Gloved operators enter recipes on a spin coater's sloping panel, and this part is the closed front that they press and wipe clean of photoresist, acetone and isopropanol. With x/y in mm from the panel's centre, y up the slope, it lies on a flat aluminium plate within a window of 281 by 92 with 1 mm corners, over twenty 1 N switches whose tips stand 0.5 above the plate in 12 mm holes: x 16, 37, 58 and 86.5 at y 28, 9, −10 and −29; x −12 at y 9, −10 and −29; and 114.5/−23.5. It leaves room for a display bezel of 85 by 38 with 3 mm corners at −78.5/0, a 3.9 mm lamp lens at 114.5/−11.5 and a 16 mm switch barrel under a 24 by 18 flange at 114.5/14.5; 200 are made a year.

Twenty separate buttons would mean twenty gaps for solvent. One polyester film covers all twenty switches, withstands a wipe with acetone or isopropanol, and flexes at each key.

The film is 0.28 mm thick and measures 280 × 90, which leaves 0.5 mm at the sides of the window and 1 mm above and below. The keys are formed hot over a tool, 16.5 mm square so that a gloved finger finds them, with 2.5 mm between rows. They rise 0.55 mm with flanks that lean 20° from upright. The hollow beneath is equally high, so a key at rest does not press on a switch tip at 0.5 mm. I estimate 3.8 to 4.6 N to work a key, which is stiff and has to be tested.

The openings are routed: 0.2 mm of gap round the bezel, 4 mm for the lens and 16.4 mm for the barrel, whose flange hides the edge.

The model, in CadQuery:

```python
"""Keypad."""

import math
import cadquery as cq

FINE = 16  # M16 x 1
CLEAR = {2.5: 2.9, 3: 3.4, 4: 4.5, 5: 5.5, FINE: 16.4}
KEYPAD_W, KEYPAD_H = 280, 90
KEYPAD_T = 0.28  # stuck on with transfer adhesive of 0.05
KEY, KEY_R, KEY_RISE, KEY_TAPER = 16.5, 2, 0.55, 20
KEY_ROWS = [28 - 19 * k for k in range(4)]
EDIT_X, DIGIT_X, RUN_X, POWER_X = -12, [16 + 21 * k for k in range(3)], 86.5, 114.5
KEYS = [*[(EDIT_X, y) for y in KEY_ROWS[1:]], *[(x, y) for x in (*DIGIT_X, RUN_X) for y in KEY_ROWS], (POWER_X, -23.5)]
LAMP_AT = (POWER_X, -11.5)
LAMP_HOLE = 4
POWER_AT = (POWER_X, 14.5)
DISPLAY_AT = (-78.5, 0)
BEZEL_W = 85
BEZEL_H = 38
BEZEL_R = 3
BEZEL_GAP = 0.2


def key_domes(inside):
    """The embossed keys as solids, up to the film's outer or inner face."""
    z, inset = (0, KEYPAD_T * math.tan(math.radians(90 - KEY_TAPER) / 2)) if inside else (KEYPAD_T, 0)
    outline = cq.Sketch().rect(KEY - 2 * inset, KEY - 2 * inset).vertices().fillet(KEY_R - inset)
    dome = cq.Workplane("XY", origin=(0, 0, z)).placeSketch(outline).extrude(KEY_RISE, taper=KEY_TAPER).val()
    return cq.Workplane("XY").pushPoints(KEYS).eachpoint(lambda loc: dome.moved(loc))


keys, hollows = key_domes(inside=False), key_domes(inside=True)
window = (
    cq.Workplane("XY", origin=(*DISPLAY_AT, 0))
    .rect(BEZEL_W + 2 * BEZEL_GAP, BEZEL_H + 2 * BEZEL_GAP)
    .extrude(KEYPAD_T)
    .edges("|Z")
    .fillet(BEZEL_R + BEZEL_GAP)
)
keypad = (
    cq.Workplane("XY")
    .rect(KEYPAD_W, KEYPAD_H)
    .moveTo(*LAMP_AT)
    .circle(LAMP_HOLE / 2)
    .moveTo(*POWER_AT)
    .circle(CLEAR[FINE] / 2)
    .extrude(KEYPAD_T)
    .cut(window)
    .union(keys)
    .cut(hollows)
)

result = keypad
```
